A height sensor pulls on a 2 mm wire fixed to a lifting boom, and this pulley turns the wire's path. The wire arrives level, 45 mm below the pulley's axis, goes three quarters of the way round and leaves straight down, 45 mm to the side. The two straight runs therefore cross, and mustn't rub. The pulley turns on the 8 mm shoulder of a screw with 12 mm between its head and the bracket. Tension is under 20 N, the wire moves at 73 mm/s, and the place is wet and gets no grease. Yearly need: 60.

With the wire's centre 45 mm from the axis and a 2 mm wire, the groove's root is 88 mm across. The sensor's mouth and the wire's eye on the boom lie 1.2 mm apart sideways, so the wire wanders over 3.2 mm of the groove's floor. I make the groove 5 mm wide with a flat floor, which leaves 1.8 mm to spare.

No width of groove holds the runs apart on a three-quarter turn, though. The wire leaves the turning pulley where it lands, and with only 1.2 mm between mouth and eye the runs rub where they cross, at least 0.8 mm short of the 2 mm they need. So I ask for a path without a crossing. The bracket's designer is asked to set the pulley's axis 90 mm lower, and the designer of the hand control's holder, which carries the eye, to set the eye 90 mm further from the sensor. The wire then comes in over the top, turns a quarter and leaves down the far side. The bracket's longer web must step clear of the sensor's body, which a straight edge would catch by about 1 mm. With the boom at its highest, over 80 mm stay free between the pulley and the hand control. The pulley has the same shape for either path.

The rim is 95 mm across, which gives walls 3.5 mm high. Acetal runs dry on a steel shoulder and doesn't rust, so the pulley needs no bearing at this load and speed. The bore is 8.1 mm. A width of 11.6 mm leaves 0.4 mm of end play.

It is turned in one chucking, which keeps groove and bore concentric, so the reading doesn't waver with each turn.

CAD program (CadQuery, mm):

```python
"""Wire pulley."""

import cadquery as cq

PULLEY_D = 95
PULLEY_ROOT = 88
PULLEY_W = 11.6
PULLEY_BORE = 8.1
PULLEY_GROOVE = 5

r, root, half, gap = PULLEY_D / 2, PULLEY_ROOT / 2, PULLEY_W / 2, PULLEY_GROOVE / 2

# (radius, z) points revolved about z
pulley = (
    cq.Workplane("XZ")
    .polyline([(PULLEY_BORE / 2, -half), (r, -half), (r, -gap), (root, -gap), (root, gap), (r, gap), (r, half), (PULLEY_BORE / 2, half)])
    .close()
    .revolve(360, (0, 0, 0), (0, 1, 0))
)

result = pulley
```
